This piece carries the open contacts of a press switch in a book's page, and takes its signal to a circuit board in the back cover. Take x from the folds, y from mid-height and z from the back's outside. The switch is a 36 mm disc at (96, -29) along the page, on a floor that lies at z = 18.8 at the fold and rises at 5.5 degrees with the book open. A 5 mm channel leads there from the fold along y = -4, turning at x = 32. Behind the folds the way down is free from x = -1.0 to -0.3. The board's two pads face up at z = 6.5, from x = 24 to 29; before them stands a wall with a 4.4 mm notch. The next circuit lies 8 mm away. The page turns 180 degrees, thousands of times. 20,000 a year.

Contacts and lead are one piece of polyester film, so there is no joint in the page to fail. Silver ink is screen-printed on one face only. The tail makes a U round the spine, so that face looks up in the page and down onto the board's pads.

The film is 0.1 mm thick. At the tail's 1 mm bends the surface strain is 0.05 / 1 = 5%, which is high for printed silver, so its flex life must be tested. Thicker film would be worse.

The tail is 4 mm wide, enough for two tracks at 2 mm pitch, with 0.5 mm of play on each side in the channel. It ends in a head of 5 x 7 mm. This can't pull through the 4.4 mm notch, so a tug stops at the wall, and it leaves 1 mm to the next head. A steel-rule die cuts the outline.

The model, in CadQuery:

```python
"""Key circuit 1, with y = 0 along the middle of its tail, which lies 4 mm below the page's mid-height."""

import cadquery as cq

SHEET_T = 0.2  # laminated spread sheet
SPACER_T = 1  # board inside a leaf
WRAP_T = 0.5
LINER_T = 0.5  # board inside each cover
CORE_T = 8
FOLD_R = SHEET_T  # fresh folds hold the leaves apart
SPINE_GAP = 1  # the spine strip is not glued to the folds
JOINT = 8  # nor to the covers this far from the spine, where it is creased to swing away
OPENING = {1: 161.5, 2: 2.5, 3: 1, 4: 0.5, 5: 0.5, 6: 0.5, 7: 0.5}  # degrees at each fold
FUR_D = 26  # window over a patch
PATCH_AT = {1: (96, -29), 2: (70, 40), 3: (110, 10), 5: (65, -45)}  # by leaf, for four sounds
PATCH_D = FUR_D + 10
FILM_T = 0.1  # circuit, pad, and the border, which is double-sided tape measured over its glue
TAIL_W = 4
TAIL_R = 1
TAIL_KNEE = 32
HEAD_L, HEAD_W = 5, 7  # its end, heat-sealed onto the board's pads
LANE_PITCH = 8  # the tails cross the spine side by side, over 60 mm from its open ends
LANE = {n: LANE_PITCH * (i - 1.5) for i, n in enumerate(sorted(PATCH_AT, key=lambda n: PATCH_AT[n][1]))}
MODULE = cq.Vector(56, 0, 0)
WALL = 1.2
PLAY = 0.2
TRAY_X = 8
TRAY_L = 110
STALL_L = 12.5  # room for a tail's slack
BOARD_T = 0.8
BOARD_Z = 5.7
HALF_FOLD = FOLD_R + SHEET_T
LEAF_FLOOR = -HALF_FOLD - SPACER_T
CORE_TOP = WRAP_T + CORE_T
BOARD_TOP = BOARD_Z + BOARD_T
TRAY_START = TRAY_X - TRAY_L / 2
HEAD_X = TRAY_START + STALL_L + 2 * WALL + PLAY
FOLD = {7: cq.Location((0, 0, CORE_TOP + LINER_T + HALF_FOLD))}
for n in range(6, 0, -1):
    FOLD[n] = (
        FOLD[n + 1]
        * cq.Location((0, 0, 0), (0, 1, 0), -OPENING[n + 1])
        * cq.Location((0, 0, SPACER_T + 2 * HALF_FOLD))
    )


def height(plane, x):
    """Of a sloping page above x."""
    return plane.origin.z + (x - plane.origin.x) * plane.xDir.z / plane.xDir.x


def strip(line, width, thickness):
    """A sheet bent along its middle line."""
    start = cq.Plane(origin=line.startPoint(), xDir=(0, 1, 0), normal=line.tangentAt(0))
    return cq.Workplane(start).rect(width, thickness).sweep(line)


def key_path(n, start):
    """The middle of a tail within its leaf, with y = 0 on its lane."""
    x, y = PATCH_AT[n]
    points = [cq.Vector(start, 0, 0), cq.Vector(TAIL_KNEE, 0, 0), cq.Vector(x, y - LANE[n], 0)]
    return cq.Wire.makePolygon(points).fillet(2 * TAIL_W)


def key_leaf(n, start):
    """The tail and patch within a leaf, with z = 0 halfway through the film."""
    path = key_path(n, start)
    patch = cq.Workplane("XY", origin=path.endPoint()).circle(PATCH_D / 2).extrude(FILM_T / 2, both=True)
    return strip(path, TAIL_W, FILM_T).union(patch)


def tail_line(n):
    """From the board through a stall, up behind the folds, and into the leaf. It is longest so; turning a page slackens it."""
    floor = cq.Plane(FOLD[n] * cq.Location((0, 0, LEAF_FLOOR + FILM_T / 2)))
    x, z = -SPINE_GAP + PLAY, BOARD_TOP + FILM_T / 2
    points = [
        cq.Vector(MODULE.x + HEAD_X + HEAD_L, 0, z),
        cq.Vector(x, 0, z),
        cq.Vector(x, 0, height(floor, x)),
        floor.toWorldCoords((JOINT, 0, 0)),
    ]
    return cq.Wire.makePolygon(points).fillet(TAIL_R)


def make_key_circuit(n):
    """Polyester film with two combs and their tracks printed in silver on the face toward the pad and the board."""
    leaf = key_leaf(n, JOINT).val().moved(FOLD[n] * cq.Location((0, 0, LEAF_FLOOR + FILM_T / 2)))
    # the head catches behind the stall's end wall
    head = cq.Workplane("XY", origin=(MODULE.x + HEAD_X, 0, BOARD_TOP)).box(
        HEAD_L, HEAD_W, FILM_T, centered=(False, True, False)
    )
    return strip(tail_line(n), TAIL_W, FILM_T).union(cq.Workplane(obj=leaf)).union(head)


result = make_key_circuit(1)
```
